Where a robot's upper arm meets its elbow housing, 24 countersunk screws lie in a shallow step. They need a cover that keeps dust and splashes out, takes the first knock, and comes off without tools when the joint is serviced.

Measured from the arm's end face, the step runs from 1 to 17 mm and is Ø142 mm. The screw heads lie just below its surface, 10.2 mm from that face. Beyond the step the housing is Ø146 mm, and so is the arm on the other side of the 1 mm gap. The two sides don't turn against each other. A band clamp for the conduit sits on the arm from 2 to 24 mm behind its end face, and stays there in service. The cover can wait on the housing while the screws are driven: beyond the step this runs on plain for at least 16 mm, then rises in a fillet of 10 mm radius. Nothing else comes within Ø160 mm. 500 a year, indoors, wiped with ordinary cleaners.

An endless rubber ring can do all of this with no fastener. EPDM stands water and cleaners, and a ring can simply be cut from extruded tube, so it needs no mould.

The bore is 138 mm. On the Ø142 mm step it is stretched by 3%, enough to grip, and it still slides over the Ø146 mm housing at 6% when it is rolled aside, with its far edge about 1 mm onto the fillet, which has risen less than 0.1 mm there.

The wall is 5 mm. Stretched in place, the ring measures about Ø152 mm and stands 3 mm proud of both neighbours, so a passing carton meets rubber before paint.

It is 17.6 mm wide: the full 16 mm of the step, the 1 mm gap and 0.6 mm over. Stretching narrows it to about 17.4 mm, squeezed lightly into the 17 mm between the housing's shoulder and the arm's face, which does no harm as the two don't turn against each other. A ring of 16.6 mm would narrow to about 16.4 mm and leave a slit of about 0.6 mm open all round, through which splashes could run into the joint. The ends are cut square and left plain.

The model, in CadQuery:

```python
"""Upper arm band, drawn unstretched. z = 0 is the arm's end face, and the housing's step lies at negative z."""

import cadquery as cq

BAND_STRETCH = 0.025
SEAM_GAP = 1

# A spigot in a socket, held by radial screws under a rubber band.
step_d = 142
band_d = 148
lap = 16

bore = round(step_d * (1 - BAND_STRETCH))
width = lap + SEAM_GAP + 0.6  # stretching narrows it; the rest is squeezed between shoulder and arm

result = (
    cq.Workplane("XY", origin=(0, 0, -SEAM_GAP - lap))
    .circle(band_d / 2)
    .circle(bore / 2)
    .extrude(width)
)
```
